We need the fork that holds a robot's thigh at its upper joint, for the left legs: nine a year. Datum: the joint's axis, y; x points away from the body and 40° upward, z is square to it, and −y is forward.

The joint's servo turns between two faces at y = ±24.6 mm, each with an 8 mm pilot and M2.5 threads on a 22 mm circle. The forward face drives through a metal hub, 27 mm round and 5 thick, with two 11 mm bosses, 8.4 thick, 21 mm from the axis at 115° and 191° from x toward z. The bosses end flush at y = −33.

The thigh turns from 112° below x to 60° above it, and is 24.3 mm deep to its underside. The hip carrier's face is at x = −54, with a socket 40.5 × 20.5 × 11.5 mm deep at z = −3.5 and M4 threads at z = 14 and −21. An M3 screw comes through each side wall of the socket, at x = −59 and z = −3.5. A 6 mm cable must slide past, 12 mm forward of the middle and some 15 mm above the fork. The joint stalls at 20 N m.

Two cheeks and a back make the fork, printed in PA12. At nine a year a tool is out of the question, and the cheeks can be hollow.

The cheeks start 0.05 mm outside the servo's faces and end at 33 mm, flush with the hub's bosses. Between two 2 mm skins lies a 4.35 mm room, open at the back, where the powder leaves and the carrier then covers it. Round the hub and the horn screws the cheeks stay solid. The hub is bedded in a pocket with 0.25 mm of play. In the rear cheek brass sleeves take the screws' preload, which nylon would lose by creep.

The back is 10 mm thick, so its inner face is at x = −44. With the thigh fully down, its underside comes to about x = −37.5 at the fork's lower edge, so 6 mm remain. A 40 × 20 × 11 mm tongue takes the shear, and two M4 screws hold the face shut. The two M3 screws from the sides go into heat-set inserts in the tongue.

The cable runs in a 10 mm eye with rounded edges. Its loose cores go in through a 3.5 mm slit.

The part in CadQuery (millimetres):

```python
"""Left hip fork."""

from math import acos, atan2, cos, dist, hypot, radians, sin
import cadquery as cq

CRANK_R, PIN_ANGLE = 21, 38
HIP_CRANK = 153
SERVO_H = 44
HORN_PCD = 22
HORN_FACE = SERVO_H / 2 + 2.6
PILOT_D, PILOT_H = 8, 1.5
CLEAR = {2.5: 2.9, 3: 3.4, 4: 4.5}
INSERT_L = {2.5: 4, 3: 6, 4: 8}
SLEEVE_D = 4
HORN_BORE = 5.3
LEAD_IN = 0.4
PRINT_PLAY, FORK_PLAY = 0.25, 0.05  # a side: in printed sockets, and where printed cheeks spring over a servo
FORK_HALF, FORK_HUB, FORK_GRIP, FORK_EAR = 33, 21, 5, 8
FORK_BASE, FORK_BASE_T = 54, 10  # back of the hip fork from the lift axis
FORK_TOP, FORK_BOTTOM = 22, -28
FORK_BOLTS = (14, -21)
FORK_SKIN = 2  # on both sides of the hollow in a fork's cheek
HIP_HOLLOW = [(-FORK_BASE, 18), (-19, 22), (-31, -1), (-31, -9), (-20, -20), (-FORK_BASE, -24)]
EYE_Y, EYE_UP, EYE_LEAN, EYE_T, EYE_D, EYE_BORE, EYE_SLIT = 12, 16, 25, 5, 16, 10, 3.5  # guides the thigh lead over the fork's back
TONGUE_L, TONGUE_W, TONGUE_H, TONGUE_Z, TONGUE_SCREW = 11, 40, 20, -3.5, 5
CRANK_HUB_D, CRANK_EAR = 27, 5.5
DRIVE_HUB_T = FORK_HALF - HORN_FACE
PINS = [(CRANK_R * cos(radians(PIN_ANGLE)), s * CRANK_R * sin(radians(PIN_ANGLE))) for s in (1, -1)]
CRANK_OUTLINE = [(*PINS[1], CRANK_EAR), (*PINS[0], CRANK_EAR), (0, 0, CRANK_HUB_D / 2)]


def polar(r, angle):
    return r * cos(radians(angle)), r * sin(radians(angle))


def belt(plane, *rounds):
    """The outline of a band drawn tight round circles (x, y, r), given anticlockwise."""
    runs = []
    for (ax, ay, ar), (bx, by, br) in zip(rounds, rounds[1:] + rounds[:1]):
        out = atan2(by - ay, bx - ax) - acos((ar - br) / hypot(bx - ax, by - ay))
        runs.append(((ax + ar * cos(out), ay + ar * sin(out)), (bx + br * cos(out), by + br * sin(out))))
    band = plane.moveTo(*runs[0][0])
    for (_, b), (c, _) in zip(runs, runs[1:] + runs[:1]):
        band = band.lineTo(*b)
        if dist(b, c) > 1e-6:
            band = band.tangentArcPoint(c, relative=False)
    return band.close()


def horn_seat(at, way, across, clock, depth, slot):
    """What is cut from a cheek that lies on a horn or idler at a point and is depth thick along way:
    four counterbored holes for sleeves, the pilot's seat, and the slot by which the pilot comes in."""
    face = cq.Plane(origin=at, xDir=across, normal=way)
    r = PILOT_D / 2 + 0.1
    sleeves = cq.Workplane(face).polarArray(HORN_PCD / 2, clock, 360, 4).circle(SLEEVE_D / 2).extrude(depth)
    bores = (
        cq.Workplane(face)
        .workplane(offset=FORK_GRIP)
        .polarArray(HORN_PCD / 2, clock, 360, 4)
        .circle(HORN_BORE / 2)
        .extrude(depth - FORK_GRIP)
    )
    pilot = cq.Workplane(face).circle(PILOT_D / 2 - 0.5).extrude(depth)
    way_in = (
        cq.Workplane(face)
        .moveTo(0, r)
        .threePointArc((-r, 0), (0, -r))
        .lineTo(slot - 2, -r)
        .lineTo(slot + 2, -PILOT_D / 2 - 1.5)
        .lineTo(slot + 2, PILOT_D / 2 + 1.5)
        .lineTo(slot - 2, r)
        .close()
        .extrude(PILOT_H + 0.2)
    )
    return way_in.union(pilot).union(sleeves).union(bores)


def hub_face(crank):
    """The plane of the drive hub on the horn at -y, x towards the crank."""
    x, z = polar(1, crank)
    return cq.Plane(origin=(0, -HORN_FACE, 0), xDir=(x, 0, z), normal=(0, -1, 0))


def hub_plate(crank, play=0):
    """The drive hub's plate, or with play the pocket that it is bedded in."""
    return belt(cq.Workplane(hub_face(crank)), *[(x, y, r + play) for x, y, r in CRANK_OUTLINE]).extrude(FORK_GRIP)


def hub_bosses(crank, play=0):
    """The drive hub's two bosses, which stand on its plate, or with play their holes."""
    return (
        cq.Workplane(hub_face(crank))
        .workplane(offset=FORK_GRIP)
        .pushPoints(PINS)
        .circle(CRANK_EAR + play)
        .extrude(DRIVE_HUB_T + play - FORK_GRIP)
    )


def fork_cheeks(crank):
    """What is cut from the cheeks of a fork about y: a horn seat in each, open away from the crank pins, and at -y the pocket for the drive hub's plate."""
    x, z = polar(1, crank)
    cheeks = hub_plate(crank, PRINT_PLAY)
    for s in (1, -1):
        cheeks = cheeks.add(horn_seat((0, s * HORN_FACE, 0), (0, s, 0), (-x, 0, -z), 45, DRIVE_HUB_T, FORK_HUB))
    return cheeks


def cheek_hollows(*points):
    """The rooms between the skins of a fork's two cheeks. They open into the face that the fork is joined by, where the powder leaves."""
    return (
        cq.Workplane("XZ")
        .workplane(offset=HORN_FACE + FORK_PLAY + FORK_SKIN)
        .polyline(points)
        .close()
        .extrude(DRIVE_HUB_T - FORK_PLAY - 2 * FORK_SKIN)
        .mirror("XZ", union=True)
    )


def lead_eye():
    """A ring on a stem, x along its bore. Its edges are round, and the lead's loose cores go in by a slit."""
    stem = [(s * EYE_BORE / 2, -EYE_UP - EYE_T / 2, 0) for s in (-1, 1)]
    return (
        belt(cq.Workplane("YZ", origin=(-EYE_T / 2, 0, 0)), (0, 0, EYE_D / 2), *stem)
        .moveTo(0, 0)
        .circle(EYE_BORE / 2)
        .extrude(EYE_T)
        .edges("%CIRCLE")
        .filter(lambda e: e.radius() < EYE_D / 2 - 1)
        .fillet(1.5)
        .cut(cq.Workplane("XY").box(2 * EYE_T, EYE_D, EYE_SLIT).translate((0, EYE_D / 2, 0)))
    )


def make_left_hip_fork():
    """Straddles the lift servo; a tongue locates it in the yoke, and an eye on its back guides the thigh lead."""
    back, inner = -FORK_BASE, FORK_BASE_T - FORK_BASE
    ear = (*polar(CRANK_R, HIP_CRANK - PIN_ANGLE), FORK_EAR)
    fork = belt(
        cq.Workplane("XZ", origin=(0, FORK_HALF, 0)),
        (0, 0, FORK_HUB), ear, (back, FORK_TOP, 0), (back, FORK_BOTTOM, 0),
    ).extrude(2 * FORK_HALF)
    servo_room = (
        cq.Workplane("XY")
        .box(2 * FORK_BASE, 2 * (HORN_FACE + FORK_PLAY), 2 * FORK_BASE)
        .edges("|Z")
        .fillet(6)
        .translate((inner + FORK_BASE, 0, 0))
    )
    fork = fork.cut(servo_room)

    # The inner edges of the two hubs, which meet the servo first
    fork = (
        fork.edges("%CIRCLE")
        .filter(lambda e: abs(e.radius() - FORK_HUB) < 0.01 and abs(e.Center().y) < FORK_HALF - 1)
        .chamfer(2 * LEAD_IN)
    )

    tongue = cq.Workplane("XY").box(TONGUE_L, TONGUE_W, TONGUE_H).translate((back - TONGUE_L / 2, 0, TONGUE_Z))
    fork = fork.union(tongue).faces("<X").edges().chamfer(0.8)
    fork = fork.cut(
        cq.Workplane("XY")
        .box(2 * (FORK_BASE_T + TONGUE_L), TONGUE_W - 18, TONGUE_H - 8)
        .translate((inner, 0, TONGUE_Z))
    )

    eye = (
        lead_eye()
        .translate((0, -EYE_Y, EYE_UP))
        .rotate((0, 0, 0), (0, 1, 0), EYE_LEAN)
        .translate((FORK_BASE_T / 2 - FORK_BASE, 0, FORK_TOP))
    )
    fork = fork.union(eye)

    fork = fork.cut(fork_cheeks(HIP_CRANK))
    fork = fork.cut(cheek_hollows(*HIP_HOLLOW))

    bolts = (
        cq.Workplane("YZ", origin=(back, 0, 0))
        .pushPoints([(0, z) for z in FORK_BOLTS])
        .circle(CLEAR[4] / 2)
        .extrude(FORK_BASE_T)
    )
    # For heat-set inserts, with room for the screws' tips
    insert_depth = INSERT_L[3] + 1
    inserts = (
        cq.Workplane("XZ", origin=(back - TONGUE_SCREW, insert_depth - TONGUE_W / 2, TONGUE_Z))
        .circle((3 + 1) / 2)
        .extrude(insert_depth)
        .mirror("XZ", (0, 0, 0), union=True)
    )
    fork = fork.cut(bolts).cut(inserts)
    return fork.cut(hub_bosses(HIP_CRANK, PRINT_PLAY), clean=False)


result = make_left_hip_fork()
```
